Design the top half of a small quadcopter's body. Heights are from the joint with the bottom half, and the rotor axes stand at (±90, ±87) from the middle. At each axis a 5.9 mm bearing tower rises to 13.5 mm, and a motor of 8.5 mm diameter, 11.1 mm inboard along the arm, ends at 16.8 mm and must not lift from its seat. Screws of 1.7 mm come from below: two 20.7 mm inboard and 4.6 either side, one 83.5 mm inboard. The two pass through the tail of the drive carrier that the tower stands on; this half clamps that tail and the carrier's two ears, 3 mm outboard and 11.8 either side, all with their tops 1.3 mm below the joint. The one comes through a post of the bottom half that seats this half's boss 11 mm up. On each arm's end sits a removable guard, its underside and the foot of its toes 6.7 mm up, aligned at 45 degrees to the craft: its screw is 14.2 mm outboard, and its three toes, 3 wide, 1.8 high and 2 long, point inward at (0.5, ±10.5) and (12.2, 0). Propeller blades sweep a 73.2 mm radius, 26 mm up at their tips and down to 21.5 mm nearer the hub. A battery door's latch, 7 mm wide, hooks 0.85 mm behind the rear rim. The craft weighs 0.15 kg and may fall 0.5 m upside down; 100,000 are needed a year.

Weight and a clean outside decide this one: ABS, 0.9 mm thick, injection moulded through a pin-point gate in the middle of the crown, which feeds the four arms alike.

With its shallow diagonal ridge the crown is about 26 mm high in the middle, and it falls toward the arms. Where the propeller tips pass, about 52 mm from the centre, it lies roughly 7 mm below them. The long ribs behind the skin are only about 0.55 mm thick and the screw bosses are cored, to limit sink marks on the visible face.

Each motor gets a raised, notched cap, with two ribs inside that stop 0.3 mm above the can. These two are about 0.55 mm thick as well: at 1 mm, more than the cap's 0.9 mm roof, they would leave sink marks on its top. Cones under the necks guide the four bearing towers into their 6.15 mm holes as the shell closes.

The guards sit in a step at the arm's end. The windows for their toes are cored from below, so the mould needs no slides. The guard's screw also threads into this shell, which keeps the arm's end shut with the guard off. But the guard's 14 mm screw, whose head sits 2.8 mm below the joint, would then stand 4.5 mm out of the step, point up, and could scratch a hand. So four 8 mm screws come with each craft, to be put in when the guards come off: they fill the same 3.6 mm of thread and end 1.5 mm below the step's floor.

The model, in build123d:

```python
"""Upper shell. The joint with the lower shell is at z = 71, and the nose points to -y.

In an arm's own frame the rotor axis is the origin and x points outward.
"""

import math
from bisect import bisect
from functools import cache
from build123d import *

ROTOR_X, ROTOR_Y = 90, 87
ROTORS = {"rear left": (-1, 1, -1, 49.5), "rear right": (1, 1, 1, 137), "front right": (1, -1, -1, 49.5), "front left": (-1, -1, 1, 137)}
ARM_LENGTH = math.hypot(ROTOR_X, ROTOR_Y)
ARMS = [Location((sx * ROTOR_X, sy * ROTOR_Y, 0), math.degrees(math.atan2(sy * ROTOR_Y, sx * ROTOR_X))) for sx, sy, _, _ in ROTORS.values()]
PODS = [Location((sx * ROTOR_X, sy * ROTOR_Y, 0), math.degrees(math.atan2(sy, sx))) for sx, sy, _, _ in ROTORS.values()]
SEAM_Z = 71
DECK_Z = 82.5
WALL, RIB, SKIN_RIB = 0.9, 0.9, 0.55  # ribs behind the upper skin are 0.6 of its wall
LIP_H, LIP_INSET, LIP_PLAY = 0.9, 0.45, 0.05  # the stepped seam
WAIST = 33.8
POD_R, POD_SHIFT = 15.5, 1.3
ARM_OUTLINE = [(-92, 17.2), (-80, 12.7), (-65, 9.9), (-50, 8.5), (-32, 7.9), (-20, 8.5), (-11, 11.4), (-4.5, 14.3)]  # along the arm, half width
CROWN = [(0, 94.8), (25, 93.8), (45, 91), (63, 87.8), (80, 85), (95, 83.2), (110, DECK_Z)]  # distance from the middle, height
KEEL = [(0, 48.5), (8, 49), (14, 51.1), (20, 55.4), (26, 59.4), (33, 62.4), (41, 64), (52, 65), (70, 65.5)]  # distance from the centre plane, height
FULLNESS = {1: [(0, 0.95), (60, 0.9), (100, 0.9), (124, 1.6)], -1: [(0, 0.95), (100, 0.95), (124, 1)]}  # how square the shoulders are, along an arm
RIDGE = [(-68, 2.4, 5, -0.5, 0.5), (-51, 4, 7.4, 0.3, 0.7), (-34, 7.6, 12, 1.1, 0.9), (-17, 12, 18.5, 1.9, 0.7), (0, 11.6, 20, 2.3, 0.2),
         (17, 9.2, 16.5, 1.9, 0.1), (34, 7, 11.8, 1.1, 0.2), (51, 5, 7.8, 0.3, 0.3), (68, 3, 5.4, -0.5, 0.4)]  # along the diagonal: edge, foot, rise, camber
RIDGE_FOOT = 3
CAP_S, CAP_R, CAP_Z = -10.6, 6.4, 91.6
NECK_R, NECK_Z = 4.9, 84.5
CAP_FRONT = (-5.4, -3.9)  # the sloping face toward the hub, at its top and its foot
REBATE_Z, REBATE_S = 77.7, 0.5
TONGUE_R, TONGUE_TIP = 7.5, 12.2
TOES = [(REBATE_S, 10.5), (REBATE_S, -10.5), (TONGUE_TIP, 0)]
TOE_W = 3
TOE_H = 1.8
ARROW_W = 0.7
ARROW_H = 0.15
ARM_ARROW = (-22.2, 3.1, 75, 285)
VENT_S, VENT_PITCH, VENT_COUNT, VENT_W, VENT_Z = -61.3, 3.35, 5, 1.4, 78.5
VENT_INNER = (6.9, -0.2)  # where the first vent ends toward the spine, and the step from vent to vent
UPPER_RIBS = [(-34, 78.5), (-43, 79.5), (-70, 82), (-95, 88)]  # along the arm, lower edge
SHELL_SCREW = (1.7, 6)
GUARD_SCREW = (1.7, 14)
PILOT = 0.8
CLEAR = 0.25
BOSS_D = 3.2
TIP_S = 14.2
TIP_GRIP = 3.6
ARM_SCREW = (-20.7, 4.6)
ROOT_SCREW_S = -83.5
ROOT_JOINT = 82
MODULE = 0.3
PINION_TEETH = 11
GEAR_TEETH = 63
MOTOR_S = -MODULE * (PINION_TEETH + GEAR_TEETH) / 2
MOTOR_D = 8.5
MOTOR_L = 20
MOTOR_Z = 67.8
TOWER_D = 5.9
PLATE_Z = 68.6
PLATE_T = 1.1
EAR = (3, 11.8)
DOOR_W = 28


def curve(table, x):
    """The value at x on a smooth curve through a table, level at both ends."""
    xs = [row[0] for row in table]
    x = min(max(x, xs[0]), xs[-1])
    k = min(bisect(xs, x), len(xs) - 1)
    rates = [0, *((b[1] - a[1]) / (b[0] - a[0]) for a, b in zip(table, table[1:])), 0]
    p, q = (2 * a * b / (a + b) if a * b > 0 else 0 for a, b in (rates[k - 1:k + 1], rates[k:k + 2]))
    h = xs[k] - xs[k - 1]
    t = (x - xs[k - 1]) / h
    return (1 + 2 * t) * (1 - t) ** 2 * table[k - 1][1] + t * t * (3 - 2 * t) * table[k][1] + h * t * (1 - t) * ((1 - t) * p - t * q)


def post(d, z0, z1, at=((0, 0),), draft=0.9, mode=Mode.ADD):
    """Round posts or cored holes, d across at z1 and wider toward z0."""
    height = abs(z1 - z0)
    with Locations(*[Location((x, y, z0), (0 if z1 > z0 else 180, 0, 0)) for x, y in at]):
        if draft:
            Cone(d / 2 + height * math.tan(math.radians(draft)), d / 2, height, align=UP, mode=mode)
        else:
            Cylinder(d / 2, height, align=UP, mode=mode)


def slab(length, width, z0, z1, at=((0, 0),), draft=0.6, mode=Mode.ADD):
    """Ribs, blocks or windows, length by width at z1 and wider toward z0. A third number in a place turns it."""
    grow = 2 * abs(z1 - z0) * math.tan(math.radians(draft))
    ends = [Wire.make_rect(length + more, width + more, Plane.XY.offset(z)) for more, z in ((grow, z0), (0, z1))]
    with Locations(*[Location((x, y, 0), turn[0] if turn else 0) for x, y, *turn in at]):
        add(Solid.make_loft(ends, ruled=True), mode=mode)


def taper(d, z, rise, at=((0, 0),), mode=Mode.SUBTRACT):
    """Lead-ins: cones of 45 degrees, d across at z, that narrow over rise."""
    with Locations(*[Location((x, y, z), (0 if rise > 0 else 180, 0, 0)) for x, y in at]):
        Cone(d / 2, d / 2 - abs(rise), abs(rise), align=UP, mode=mode)


def arrow(s, radius, start, end, sense):
    """An upright prism on the curved arrow that shows which way a rotor turns."""
    tail, head = (start, end)[::sense]
    with BuildPart() as mark:
        with BuildSketch(Plane((s, 0, DECK_Z - 3))):
            SlotArc(CenterArc((0, 0), radius, tail, head - tail), ARROW_W)
            with PolarLocations(radius, 1, head):
                RegularPolygon(1.5 * ARROW_W, 3, rotation=90 * sense)
        extrude(amount=30)
    return mark.part


def both(x, y):
    return [(x, y), (x, -y)]


UP = (Align.CENTER, Align.CENTER, Align.MIN)
CUT = Mode.SUBTRACT


@cache
def rim(flank):
    """The seam of the rear right arm, from the middle of a waist to the pod's widest place."""
    frame, side = Plane(ARMS[1]), -1 if flank else 1
    points = [frame.from_local_coords((s, side * w, 0)) for s, w in [*ARM_OUTLINE, (POD_SHIFT, POD_R)]]
    start, way = ((WAIST, 0, 0), (0, 1, 0)) if flank else ((0, WAIST, 0), (1, 0, 0))
    return Edge.make_spline([start, *points], [way, frame.x_dir])


@cache
def station(f):
    """Both seam points and the spine point of the section a fraction f out along the arm."""
    seams, way = [rim(flank) @ f for flank in (0, 1)], Plane(ARMS[1]).x_dir
    lag = (rim(0) @ 0 + rim(1) @ 0).dot(way) / 2 * math.exp(-7 * f) * (1 - f * f)
    return seams, way * ((seams[0] + seams[1]).dot(way) / 2 - lag)


def skin_point(side, flank, f, t):
    """A point of the upper (1) or lower (-1) skin; t runs from the seam over the shoulder to the spine."""
    seams, spine = station(f)
    across = spine - seams[flank]
    root = math.sqrt(across.length)
    lean = 0.55 / root
    p = seams[flank] + across * (lean * t + (1 - lean) * t * t)
    top = curve(CROWN, p.length) if side > 0 else curve(KEEL, p.X)
    rise = 1 - (1 - t) ** (curve(FULLNESS[side], spine.length) * root)
    return Vector(p.X, p.Y, SEAM_Z + (top - SEAM_Z) * rise)


def skin_section(side, f, inset, count=14, step=0.002):
    """One section from seam to seam, moved into the shell by inset."""
    halves, way = [], Plane(ARMS[1]).x_dir
    for flank in (0, 1):
        points = []
        for t in (k / count for k in range(count + 1)):
            p = skin_point(side, flank, f, t)
            if inset:
                along = skin_point(side, flank, min(f + step, 1), t) - skin_point(side, flank, max(f - step, 0), t)
                if f in (0, 1):
                    along = way if f else Vector(1 - flank, flank, 0)
                over = skin_point(side, flank, f, min(t + step, 1)) - skin_point(side, flank, f, max(t - step, 0))
                normal = along.cross(over).normalized()
                p -= normal * math.copysign(inset, normal.Z * side)
                if t == 0:
                    p = Vector(p.X, p.Y, SEAM_Z - side * 0.5)
            points.append(p)
        halves.append(points)
    spine = (halves[0][-1] + halves[1][-1]) / 2
    spine = Vector(0, 0, spine.Z) if f == 0 else Vector(*tuple(station(f)[1])[:2], spine.Z) if f == 1 else spine
    return [Edge.make_spline(points, parameters=list(range(count + 1))) for points in (halves[0][:-1] + [spine], [spine] + halves[1][-2::-1])]


@cache
def skin(side, inset, rows=32):
    """The solid between the seam and the skin: one lofted arm with its revolved end, mirrored four ways."""
    sections = [skin_section(side, round(k / rows - 0.135 * math.sin(2 * math.pi * k / rows), 9), inset) for k in range(rows + 1)]
    faces = list(Shell.make_loft([Wire(edges) for edges in sections]).faces())
    faces.append(Face.revolve(sections[-1][1], 180, Axis(station(1)[1], (0, 0, 1))))
    faces += [face.mirror(Plane.YZ) for face in faces]
    faces += [face.mirror(Plane.XZ) for face in faces]
    level = (sections[0][0] @ 0).Z
    seam = [e for e in Shell(faces).edges() if abs((e @ 0.5).Z - level) < 1e-3 and e.length > 1]
    return Solid(Shell([*faces, Face(Wire(seam))])).fix()


def seam(inset, z, count=40):
    """The seam's outline, moved into the shell by inset, at height z."""
    spot = lambda flank, f: rim(flank) @ f + (rim(flank) % f).cross(Vector(0, 0, 1 - 2 * flank)) * inset + Vector(0, 0, z)
    edges = [Edge.make_spline([spot(flank, k / count) for k in range(count + 1)], parameters=list(range(count + 1))) for flank in (0, 1)]
    edges.append(Edge.make_three_point_arc(edges[0] @ 1, Plane(ARMS[1]).from_local_coords((POD_SHIFT + POD_R - inset, 0, z)), edges[1] @ 1))
    edges += [edge.mirror(Plane.YZ) for edge in edges]
    return Wire(edges + [edge.mirror(Plane.XZ) for edge in edges])


@cache
def seam_step(play):
    """The lip on the lower shell's rim, or with play its rebate in the upper shell's. It stops at the doorway and at the pods' screws."""
    low, high = SEAM_Z - 4 * play, SEAM_Z + LIP_H + 2 * play
    with BuildPart() as step:
        add(Solid.make_loft([seam(LIP_INSET - play, low), seam(LIP_INSET + 0.06 - play, high)], ruled=True))
        extrude(Face(seam(WALL - 0.02 + 8 * play, low - 1)), 4, dir=(0, 0, 1), mode=CUT)
        slab(DOOR_W + 2 - 12 * play, 12, low - 1, high + 1, [(0, WAIST)], draft=0, mode=CUT)
        with Locations(*PODS):
            slab(6, 7 - 12 * play, low - 1, high + 1, [(TIP_S + 1, 0)], draft=0, mode=CUT)
    return step.part


def ridge(inset):
    """The raised band that runs from the front left arm to the rear right one."""
    frame, sections = Plane(ARMS[1]), []
    for (d, edge, foot, rise, camber), (_, other_edge, other_foot, _, other_camber) in zip(RIDGE, RIDGE[::-1]):
        spot = lambda w, up: frame.from_local_coords((d - ARM_LENGTH, w - math.copysign(0.35 * inset, w), curve(CROWN, math.hypot(d, w)) + up - inset))
        a, b, c, e = spot(foot, -RIDGE_FOOT), spot(edge, rise - camber), spot(-other_edge, rise - other_camber), spot(-other_foot, -RIDGE_FOOT)
        sections.append(Wire([Edge.make_line(a, b), Edge.make_spline([b, spot((edge - other_edge) / 2, rise), c], parameters=[0, 1, 2]), Edge.make_line(c, e), Edge.make_line(e, a)]))
    return Solid.make_loft(sections)


def teardrop(z, big, small):
    """The outline round motor cap and shaft neck."""
    cos = (big - small) / -CAP_S
    sin = math.sqrt(1 - cos * cos)
    a, b = [(CAP_S + big * cos, k * big * sin, z) for k in (1, -1)], [(small * cos, k * small * sin, z) for k in (1, -1)]
    return Wire([Edge.make_three_point_arc(a[0], (CAP_S - big, 0, z), a[1]), Edge.make_line(a[1], b[1]),
                 Edge.make_three_point_arc(b[1], (small, 0, z), b[0]), Edge.make_line(b[0], a[0])])


def motor_cap(inset):
    with BuildPart() as cap:
        extrude(Face(teardrop(79, CAP_R - inset, NECK_R - inset)), CAP_Z - inset - 79, dir=(0, 0, 1), taper=2.5)
        fillet(cap.edges().group_by(Axis.Z)[-1], 1.2 - inset)
        top, foot = (s - inset for s in CAP_FRONT)
        with BuildSketch(Plane.XZ):
            Polygon((foot, NECK_Z - inset), (8, NECK_Z - inset), (8, CAP_Z + 1), (top - 0.2, CAP_Z + 1), align=None)
        extrude(amount=10, both=True, mode=CUT)
    return cap.part


def tongue(inset, z):
    """The raised land on a pod that a guard's collar goes round."""
    with BuildSketch(Plane.XY.offset(z)) as land:
        with Locations((TONGUE_TIP - 20, 0)):
            SlotOverall(40 - 2 * inset, 2 * (TONGUE_R - inset))
    return land.sketch


def rebate(inset):
    with BuildPart() as step:
        slab(24, 40, DECK_Z + 3, REBATE_Z - inset, [(REBATE_S - inset + 12, 0)], draft=1.5)
        extrude(tongue(inset, REBATE_Z - inset - 0.5), 10, taper=1.5, mode=CUT)
    return step.part


@cache
def upper_form(inset):
    """The upper shell as one solid: its outside at inset 0, its room at inset WALL."""
    with BuildPart() as form:
        add(skin(1, inset))
        add(ridge(inset))
        with Locations(*PODS):
            add(rebate(inset), mode=CUT)
        with Locations(*ARMS):
            add(motor_cap(inset))
        if not inset:
            add(Compound([arm * arrow(*ARM_ARROW, row[2]) for arm, row in zip(ARMS, ROTORS.values())]) & Pos(0, 0, ARROW_H) * skin(1, 0))
    return form.part


def vent(k, side):
    """The k-th slanted vent on one shoulder of an arm."""
    s, w = VENT_S + k * VENT_PITCH, side * (VENT_INNER[0] + k * VENT_INNER[1])
    with BuildPart() as slot:
        with BuildSketch(Plane.XY.offset(VENT_Z)):
            with Locations(Location((s - 2.6, w + side * 2.6), -side * 45)):
                SlotOverall(9, VENT_W)
        extrude(amount=12, taper=-0.6)
    return slot.part


@cache
def upper_openings():
    """Vents, cap notches and the holes for shafts and guard screws."""
    with BuildPart() as cuts:
        for name, arm in zip(ROTORS, ARMS):
            with Locations(arm):
                add([vent(k, side) for side in (1, -1) for k in range(VENT_COUNT) if (name, side) != ("rear left", 1) or k > 1])
        with Locations(*ARMS):
            slab(3, 2.8, CAP_Z + 1, CAP_Z - 3, [(CAP_S - 5.7, 0)])
            slab(3, 2.4, CAP_Z + 1, CAP_Z - 3, both(CAP_S + 0.6, 5.7))
            slab(2.6, 2.8, CAP_Z + 1, NECK_Z + 1.5, both(CAP_FRONT[0] + 0.1, 1.9))
            post(TOWER_D + 0.25, NECK_Z + 1, NECK_Z - 1.5, draft=0)
        with Locations(*PODS):
            post(GUARD_SCREW[0] + CLEAR, REBATE_Z + 1, SEAM_Z + TIP_GRIP, [(TIP_S, 0)], draft=0)
            post(PILOT * GUARD_SCREW[0], REBATE_Z, SEAM_Z - 1, [(TIP_S, 0)], draft=0)  # a 1.7 x 8 screw shuts the pod with the guard off
    return cuts.part


def toe_windows():
    """Windows in the walls of a pod's rebate, cored from below, that take the guard's toes."""
    with BuildPart() as windows:
        with Locations(*PODS):
            slab(1.4, TOE_W + 0.3, SEAM_Z - 1, REBATE_Z + TOE_H + 0.05, [(s - 0.65, w) for s, w in TOES], draft=0.5)
    return windows.part


def neck_lead_ins():
    """Cones under the pods' necks that find the four bearing towers."""
    with BuildPart() as cones:
        with Locations(*ARMS):
            taper(TOWER_D + 1.3, NECK_Z - WALL - 0.1, 0.6, mode=Mode.ADD)
    return cones.part


def thumb_scoop():
    """The shallow arch over the door's latch."""
    with BuildPart() as scoop:
        with BuildSketch(Plane.XZ.offset(0.35 - WAIST)):
            with Locations((0, SEAM_Z - 0.8)):
                Circle(4.4)
        extrude(amount=-3)
    return scoop.part


def closed_upper_shell():
    """The upper shell before its openings."""
    bosses = [(both(*ARM_SCREW), PLATE_Z + PLATE_T, 83), ([(ROOT_SCREW_S, 0)], ROOT_JOINT, 94)]
    with BuildPart() as fittings:
        with Locations(*ARMS):
            for places, foot, top in bosses:  # cored up to the skin
                post(BOSS_D - 0.05, top, max(foot, SEAM_Z - 1), places, draft=0.7)
                post(1.1, foot + 3, top + 0.5, places, draft=0.6, mode=CUT)
            slab(SKIN_RIB, 3, 83, SEAM_Z + LIP_H + 0.5, both(ARM_SCREW[0], ARM_SCREW[1] + 2.4), draft=0.5)
            slab(RIB + 0.1, 5.6, REBATE_Z, SEAM_Z - 1, both(EAR[0], EAR[1] + 1))
            with Locations((MOTOR_S, 0)), PolarLocations(MOTOR_D / 2 + 0.3, 2, 120, 240):  # keep the motor in its seat
                slab(2.4, SKIN_RIB - 0.05, CAP_Z, MOTOR_Z + MOTOR_L + 0.3)
            for s, z in UPPER_RIBS:
                slab(SKIN_RIB - 0.1, 44, 96, z, [(s, 0)], draft=0.5)
        with Locations(*PODS):
            post(4, REBATE_Z, SEAM_Z - 1, [(TIP_S, 0)])
            slab(3, 2.6, REBATE_Z, SEAM_Z - 1, [(TIP_S + 1.7, 0)])
    with BuildPart() as pilots:
        with Locations(*ARMS):
            for places, foot, _ in bosses:
                post(PILOT * SHELL_SCREW[0], foot - 1, foot + SHELL_SCREW[1] - 0.6, places, draft=0)
                taper(SHELL_SCREW[0] + 0.4, foot - 0.1, 0.5, places, Mode.ADD)
    with BuildPart() as room:
        add(upper_form(WALL))
        add(fittings.part, mode=CUT)
    with BuildPart() as shell:
        add(upper_form(0))
        add(room.part, mode=CUT)
        add(seam_step(LIP_PLAY), mode=CUT)
        with Locations(*ARMS):  # spigots that reach into the lower shell and clamp the carrier's tail and ears
            post(BOSS_D - 0.1, SEAM_Z + 0.5, PLATE_Z + PLATE_T, both(*ARM_SCREW), draft=0)
            slab(RIB + 0.1, 3.4, SEAM_Z + 0.5, PLATE_Z + PLATE_T, both(*EAR), draft=0)
        add(pilots.part, mode=CUT)
    return shell.part


@cache
def make_upper_shell():
    with BuildPart() as shell:
        add(closed_upper_shell())
        add([neck_lead_ins(), toe_windows(), upper_openings(), thumb_scoop()], mode=CUT)  # one cut is quicker than four
    return shell.part


result = make_upper_shell()
```
